The welded steel base of a palletizing cell has a cross channel at its rear, into which a 90 mm square beam slides from each end. This part is the channel's inner wall. Its face stands 91 mm from the rear wall's inner face, and it runs the base's full width of 1,480 mm, from the floor to the deck's underside at 184 mm. Two end walls butt against its other face, flush with its ends. Screws in the rear wall hold the beams, so this wall only guides them. Four leads of 4 to 6 mm cross it side by side at mid-width, 120 mm above the floor, in a standard grommet for a 40 mm hole in 5 mm plate. The base stands indoors on wiped floors, and fitters handle the piece before welding. We need 200 a year.

The job is a long, flat divider that guides two beams and lets a few leads through. A flat blank of S235 does it: it welds to the deck and end walls without preparation and is powder coated with the base.

The plate is 1,480 x 184 x 5 mm. Five millimetres is what the grommet is made for. With the face at 91 mm, a 90 mm beam has 1 mm of play before coating. Powder on the four facing sides takes about 0.3 mm of that, and rolled tube may come 0.9 mm over size, which would jam by 0.2 mm. Welding may also set the wall up to 2 mm too near. Together that takes 90 + 0.9 + 0.3 + 2 = 93.2 mm, so the wall must be welded with its face 94 mm from the rear wall, and the end walls cut 3 mm shorter. This plate stays as it is, and the screws draw the beams against the rear wall, so the wider channel does no harm.

Laser cutting gives the outline and the Ø40 hole in one pass, with no tool. The hole sits at mid-width, 120 mm up, so the leads run straight through.

At 10.7 kg and almost 1.5 m the plate is too long to tumble. The outline is broken 0.3 mm on both faces by hand, for the people who lift it. The hole's edge stays sharp, because the grommet seats on it.

The model, in build123d:

```python
"""Socket wall, drawn flat: x along it from mid-width, y up from the floor; z = 0 is the face toward the beams."""

from build123d import *

CLEAR = {3: 3.4, 4: 4.5, 5: 5.5, 6: 6.6, 8: 9, 10: 11, 12: 13.5}
EDGE_BREAK = 0.3  # on the laser-cut and sawn edges that a hand meets
BASE_H, DECK_T, WALL_T = 190, 6, 5
HEAD_HALF = 740
WALL_H = BASE_H - DECK_T
FORK_W = 240
FORK_H = 100
WIRE_HOLE = 40
SENSOR_Z = 120
SENSOR_WINDOW = 28


def deburr(part, thickness, edge, open_holes=()):
    """Breaks a sheet's outline and windows, or a tube's ends, on both faces; an edge of 0 leaves the piece as cut.
    Round holes stay sharp for their nuts and seals, but for those with the diameters of open_holes."""
    if edge:
        tangents = part.faces().filter_by(GeomType.CYLINDER).edges().filter_by(GeomType.LINE)
        cuts = [cut for cut in part.edges() if cut not in tangents]
        outline = [cut for cut in cuts if not cut.is_closed and abs(cut.length - thickness) > 0.01]
        mouths = [cut for cut in cuts if cut.is_closed and round(2 * cut.radius, 2) in open_holes]
        chamfer(outline + mouths, edge)


edge = EDGE_BREAK
start = -HEAD_HALF
end = HEAD_HALF
edge = edge
holes = [(0, SENSOR_Z, WIRE_HOLE)]
forks = ()

with BuildPart() as part:
    with BuildSketch():
        with Locations((start, 0)):
            Rectangle(end - start, WALL_H, align=Align.MIN)
        for x in forks:
            with Locations((x, 0)):
                RectangleRounded(FORK_W, 2 * FORK_H, WALL_T, mode=Mode.SUBTRACT)
        for x, y, d in holes:
            with Locations((x, y)):
                Circle(d / 2, mode=Mode.SUBTRACT)
    extrude(amount=WALL_T)
    deburr(part, WALL_T, edge, (SENSOR_WINDOW, CLEAR[6]))

result = part.part
```
